- Job: carries a cabinet door on a fixed upright pin, and lets the door be lifted off.
- The pin is 4 mm across and stands 8 mm above the fixed lug on which this part rests. The lug is 7.9 mm across.
- The door is 1.5 mm stainless 304 sheet. Its inner face lies 6.5 mm from the pin's axis, and this part is fixed to it for good.
- The door weighs about 7.2 kg, with its middle 259 mm from the axis. Two of these parts, 784 mm apart, share it.
- Indoors, opened by hand for service.
- 40 are needed a year.

The door's weight pulls the upper eye sideways with 7.2 × 9.81 × 259 / 784 = 23 N. Over 8 mm of a 4 mm pin that is 0.7 MPa, so the part can be small.

I mill it from 304 flat bar, the same steel as the door, so that it welds on directly. The flat end lies 6.5 mm from the axis and gives a face of 9 by 10 mm to weld round. The bore is 4.2 mm, loose enough to drop over the pin. At least 2.4 mm of metal surrounds it.

At 10 mm high, the eye covers the pin's end by 2 mm. The two corners away from the door are rounded to 3 mm. Passivation follows welding.

The model, in build123d:

```python
"""Hinge eye."""

from functools import cache
from build123d import *

ORIGIN, CUT = (0, 0, 0), Mode.SUBTRACT
ON_BASE = (Align.CENTER, Align.CENTER, Align.MIN)
SKIN = 1.5
FRONT_DOOR_OUT = 30
HINGE_OUT = 22
HINGE_PIN = 4


def boss(d, zs, *places, mode=Mode.ADD):
    """A cylinder between two heights, on the z axis of each place."""
    with Locations(*[(place if isinstance(place, Location) else Pos(*place)) * Pos(0, 0, min(zs)) for place in places or [ORIGIN]]):
        Cylinder(d / 2, abs(zs[1] - zs[0]), align=ON_BASE, mode=mode)


def bore(d, zs, *places):
    boss(d, zs, *places, mode=CUT)


def outline(points, plane=Plane.XY):
    """A polygon; a third number rounds that corner."""
    with BuildSketch(plane) as sketch:
        corners = [point[:2] for point in points]
        area = sum(a[0] * b[1] - a[1] * b[0] for a, b in zip(corners, corners[1:] + corners[:1]))
        Polygon(*(corners if area > 0 else corners[::-1]), align=None)
        for u, v, radius in (point for point in points if len(point) > 2):
            fillet(sketch.vertices().sort_by_distance((u, v, 0))[0], radius)
    return sketch.sketch


def prism(points, span, plane=Plane.XY, mode=Mode.ADD):
    extrude(outline(points, plane.offset(span[0])), span[1] - span[0], dir=plane.z_dir, mode=mode)


@cache
def make_hinge_eye():
    with BuildPart() as eye:
        reach = FRONT_DOOR_OUT - HINGE_OUT - SKIN
        prism([(reach, -4.5), (reach, 4.5), (-4.5, 4.5, 3), (-4.5, -4.5, 3)], (0, 10))
        bore(HINGE_PIN + 0.2, (0, 10))
    return eye.part


result = make_hinge_eye()
```
